The left arm of a drumming toy robot swings about 16 degrees, twice a second, and holds a fist with a drumstick. Positions are from the shoulder axis (forward, up) and outward from the robot's middle.

- The shaft is 5.9 mm at its root, 13.6 mm out, and tapers 0.6 degrees a side to its end at 35.6 mm, so it is about 5.5 mm inside the arm. From 31.3 mm out it has two flats, which face up and down while the stick lies on the drum. They are 4.4 mm apart where they begin, and taper likewise. A 2.2 x 8 mm screw enters its end.
- A trim ring lies against the body up to 31.3 mm out.
- A 30 mm shoulder cap covers the outside and the screw. It has two 2.4 mm pegs, at (4.8, 5.9) and (-7.6, -0.6).
- The fist's centre must be 31 mm out, at (49, -18). Its wrist is a 4.4 mm peg, cemented in, pointing forward, 9 degrees down and 8 degrees inward. It ends 19 mm behind the fist's centre.
- Children will pull on it.
- It should be light, since a small motor lifts it.
- 50,000 a year.

Weight out here has to be lifted twice a second, so the arm is an ABS shell with 1.6 mm walls, cored out from the side that faces the body. The mould needs only two parts, and the body hides the opening, all but the wrist's slot in the cuff, which looks toward the other arm. Round that slot the forearm is solid, and over 4 mm thick at the cuff. The mould must fill from there, on the inner side, so that pressure reaches the cuff while it cools and keeps sink marks small.

The upper end is a 25.6 mm disc from 31.4 to 38.8 mm out, just clear of the ring. In it an 8.4 mm boss fits the shaft's two flats with 0.03 mm of play a side, so the arm sits within about a degree of its set angle, 0.9 mm at the fist; the only other way on is half a turn out, which is plain to see. The screw draws it tight on the shaft's end, so that it won't rattle, and holds it against a pull. Its head sits in a 4.8 mm hole under the cap, whose pegs have holes of their own.

From there the arm bends down and forward to an elbow, and ends in a 13.4 mm cuff. The wrist's seat is a slot cored from the inner side, turned 8 degrees inward, with 0.05 mm all round for cement. A raised oval panel with two studs decorates the outside.

The part in CadQuery (millimetres):

```python
"""Left arm, drawn as the right one and mirrored at the end.
The x axis is the shoulder axis, with x = 0 in the robot's middle; the finished arm lies toward -x. y is forward, z up."""

import cadquery as cq
from math import asin, cos, degrees, hypot, radians, sin, tan


def step(start, distance, angle):
    return start[0] + distance * cos(radians(angle)), start[1] + distance * sin(radians(angle))


WALL, RIB = 1.6, 1.2
DRAFT = 0.6
CEMENT = 0.05  # room for cement
SCREW_CLEAR = 2.4
PEG_D = 2.4
KEY_FLATS, KEY_PLAY = 4.4, 0.03  # between the two flats that key the arm to its shaft, and the play on each side
ARM_X, FOREARM_X = (31.4, 38.8), 33.2
ARM_SIDE = [(-12, -4, 0), (-8.8, -11.3, 3), (24, -23.6, 9), (32, -12, 6), (12.5, -0.6, 0), (12.5, 3, 0)]  # from the shoulder
ARM_HUB_D, ELBOW, FOREARM_DROOP, FOREARM_YAW = 25.6, (25, -14.3), 9, 8
CUFF_D = 13.4
CUFF_AT = 12.5
WRIST_D = 4.4
CAP_AIM = -62
CAP_PEGS = 7
ROCKER_X = (5.7, 13.6, 35.6)
ARM_SHAFT_D = 5.9


def lean(angle):
    return tan(radians(angle))


def box(u0, u1, v0, v1, r=0):
    """Corners (u, v, radius) of a rectangle."""
    return [(u0, v0, r), (u1, v0, r), (u1, v1, r), (u0, v1, r)]


def turn(corners, angle, about=(0, 0)):
    return [(*step(step(about, u, angle), v, angle + 90), r) for u, v, r in corners]


def inset(corners, by):
    """The counterclockwise outline moved inward by one distance."""
    points = [cq.Vector(u, v) for u, v, _ in corners]
    sides = [(b - a).normalized() for a, b in zip(points, points[1:] + points[:1])]
    inward = [cq.Vector(-s.y, s.x) for s in sides]
    moved = []
    for k, (u, v, r) in enumerate(corners):
        m, n = inward[k - 1], inward[k]
        shift = (m + n) * (by / (1 + m.dot(n)))
        moved.append((u + shift.x, v + shift.y, r and max(r - by, 0.25)))
    return moved


def outline(sketch, corners):
    """A closed wire with rounded corners."""
    points = [cq.Vector(u, v) for u, v, _ in corners]
    for k, p in enumerate(points):
        r = corners[k][2]
        before = (p - points[k - 1]).normalized()
        after = (points[(k + 1) % len(points)] - p).normalized()
        half = tan(before.getAngle(after) / 2)
        start, end = p - before * (r * half), p + after * (r * half)
        sketch = sketch.lineTo(start.x, start.y) if k else sketch.moveTo(start.x, start.y)
        if r:
            crown = p + (after - before).normalized() * (r * (hypot(1, half) - 1))
            sketch = sketch.threePointArc((crown.x, crown.y), (end.x, end.y))
    return sketch.close()


def across(x):
    """The workplane square to the shoulder axis at x."""
    return cq.Workplane("YZ", origin=(x, 0, 0))


def tiers(corners, levels):
    """An outline carried along the x axis through (level, inset) pairs."""
    wires = [outline(across(x), inset(corners, by)).val() for x, by in levels]
    return cq.Workplane(obj=cq.Solid.makeLoft(wires, True))


def slab(corners, a, b):
    """An outline at level a, carried to level b, leaning in by the draft."""
    return tiers(corners, [(a, 0), (b, (b - a) * lean(DRAFT))])


def cone(d, a, b, draft=DRAFT):
    """A round of diameter d at level a, leaning in by draft toward level b."""
    return cq.Solid.makeCone(d / 2, d / 2 - (b - a) * lean(draft), b - a, cq.Vector(a, 0, 0), cq.Vector(1, 0, 0))


def dome(at, d, base, top):
    """A spherical cap, d across at level base."""
    high = top - base
    r = (d * d / 4 + high * high) / (2 * high)
    return cq.Solid.makeSphere(r, cq.Vector(top - r, *at), cq.Vector(1, 0, 0), degrees(asin(1 - high / r)), 90, 360)


def to_forearm(body, yaw=0):
    """From origin at the elbow, y along the forearm; yaw turns the body inward about a point 8.5 mm along."""
    return (
        body.rotate((0, CUFF_AT - 4, 0), (0, CUFF_AT - 4, 1), yaw)
        .rotate((0, 0, 0), (1, 0, 0), -FOREARM_DROOP)
        .translate((FOREARM_X, *ELBOW))
    )


CAP_PEG_AT = [step(step((0, 0), 3, CAP_AIM + 180), s * CAP_PEGS, CAP_AIM + 90) for s in (1, -1)]


def wrist_slot():
    """Cored from the inner side, for the fist's wrist."""
    r = WRIST_D / 2 + CEMENT
    corners = [(r, -r, r * 0.98), (r, r, r * 0.98), (-12, r + 0.2, 0), (-12, -r - 0.2, 0)]
    slot = outline(cq.Workplane("XZ", origin=(0, CUFF_AT + 3, 0)), corners).extrude(CUFF_AT + 3 - 4)
    return to_forearm(slot, FOREARM_YAW)


def make_right_arm():
    inner, outer = ARM_X
    r, panel = CUFF_D / 2, (13.5, -11.4)

    part = tiers(ARM_SIDE, [(inner, 0.03), (FOREARM_X, 0), (outer - 0.7, 0.08), (outer, 0.6)])
    part = part.union(cone(ARM_HUB_D, inner, outer))
    profile = [(0, -1, 0), (4.9, -1, 0), (5, 5, 5), (5.7, 8.2, 0), (r, 8.5, 0.7), (r, CUFF_AT - 0.3, 1.6), (0, CUFF_AT, 0)]
    forearm = outline(cq.Workplane("XY"), profile).revolve(360, (0, 0, 0), (0, 1, 0))
    part = part.union(to_forearm(forearm))

    # oval panel
    part = part.union(tiers(turn(box(-7, 12, -5.6, 5.6, 5.4), -28, panel), [(outer - 0.5, 0), (outer + 0.9, 0.5)]))
    part = part.cut(outline(across(outer + 0.4), turn(box(-4.5, 9.5, -3, 3, 2.9), -28, panel)).extrude(1.6))
    for along in (-1, 6):
        part = part.union(dome(step(panel, along, -28), 3.4, outer + 0.4, outer + 1.3))

    # cored from the inner side
    part = part.cut(slab(inset(ARM_SIDE, WALL), inner - 8, outer - WALL))
    part = part.cut(cone(ARM_HUB_D - 2 * WALL, inner - 8, outer - WALL))
    part = part.cut(wrist_slot())

    # The seat of a keyed shaft, with a lead-in, and the hole for its screw.
    part = part.union(cone(8.4, inner, outer - 1, -DRAFT))
    end = ROCKER_X[2]
    wide = ARM_SHAFT_D - 2 * (inner - ROCKER_X[1]) * lean(DRAFT) + 2 * KEY_PLAY
    flats = slab(inset(box(-9, 9, -KEY_FLATS / 2, KEY_FLATS / 2), -KEY_PLAY), inner - 0.1, end)
    part = part.cut(flats.intersect(cone(wide, inner, end)))
    part = part.cut(cone(wide + 0.2, inner, inner + 0.7, 45))
    part = part.cut(across(end).circle(SCREW_CLEAR / 2).extrude(RIB))
    part = part.cut(across(end + RIB).circle(4.8 / 2).extrude(outer + 1 - end - RIB))  # for the screw's head, under the cap

    pegs = across(inner).pushPoints(CAP_PEG_AT).circle(PEG_D / 2 + CEMENT).extrude(outer + 1 - inner)
    return part.cut(pegs)


result = make_right_arm().mirror("YZ")
```
